- The visible square head of a premium shower spray, in polished nickel: it holds a rubber nozzle mat and is closed from behind. Datum: the back face.
- Side 55 mm at most.
- Cover: a disc 6 mm thick, threaded M46 × 0.75 over its edge. It must stop on metal with its back flush at the datum.
- Mat: 43.8 mm across. Its rim is 2.1 mm thick when free and must be squeezed to 1.7 mm by the cover.
- Sixteen nozzles, four by four at 9 mm pitch, 3.9 mm across at the root, reach 3.9 mm ahead of the mat's front. They should stand about 1.5 mm out of the face, so that a thumb can rub them.
- Load: a 200 N push on a front corner. Water at 5 to 70 °C, about 0.4 bar.
- 20,000 a year; heavy tooling is allowed for this piece.

Half of this block is pocket, so I forge it in CW617N brass with the pocket already formed, then mill the face and sides and turn the inside. Forged brass is sound under a polish, where a casting could show pores.

The head is 50 mm square and 10 mm thick. From the back, a 46 mm threaded bore runs 6 mm deep to a shoulder, on which the cover stops. The pocket goes on at 44 mm across for another 1.7 mm: exactly the thickness to which the mat's rim is to be squeezed.

That leaves a face 2.3 mm thick, through which the nozzles stand 1.6 mm proud. Their holes are 4 mm, with a slight countersink in front so that no sharp edge cuts the rubber.

A relief behind the thread, 46.2 mm across, lets the threading tool run out. There the wall is thinnest, 1.9 mm at the middle of each side; the corners, where the push lands, are far thicker. All outer edges are rounded to 0.5 mm.

The model, in FreeCAD:

```python
"""Head shell."""

import FreeCAD as App
import Part
from FreeCAD import Vector

SIDE, HEAD_T, EDGE_R = 50, 10, 0.5
JETS, JET_PITCH, JET_HOLE, JET_BREAK = 4, 9, 4, 0.15
FACE_T, POCKET_D = 2.3, 44  # face wall and water pocket
COVER_D = 46  # round seam in the back of the head
COVER_T = 6
COVER_RELIEF = 1.2
RELIEF_OVER = 0.2

pocket = Part.makeCylinder(POCKET_D / 2, HEAD_T - FACE_T)
cover = Part.makeCylinder(COVER_D / 2, COVER_T)
relief = Part.makeCylinder(
    (COVER_D + RELIEF_OVER) / 2, COVER_RELIEF, Vector(0, 0, COVER_T - COVER_RELIEF)
)

shell = Part.makeBox(SIDE, SIDE, HEAD_T, Vector(-SIDE / 2, -SIDE / 2, 0))
shell = shell.makeFillet(EDGE_R, shell.Edges)
shell = shell.cut(pocket).cut(cover).cut(relief)

jets = []
first = -(JETS - 1) * JET_PITCH / 2
for i in range(JETS):
    for j in range(JETS):
        x, y = first + i * JET_PITCH, first + j * JET_PITCH
        jets.append(Part.makeCylinder(JET_HOLE / 2, HEAD_T, Vector(x, y, 0)))
        jets.append(
            Part.makeCone(
                JET_HOLE / 2,
                JET_HOLE / 2 + JET_BREAK,
                JET_BREAK,
                Vector(x, y, HEAD_T - JET_BREAK),
            )
        )
shell = shell.cut(jets).removeSplitter()

result = shell
Part.show(result)
```
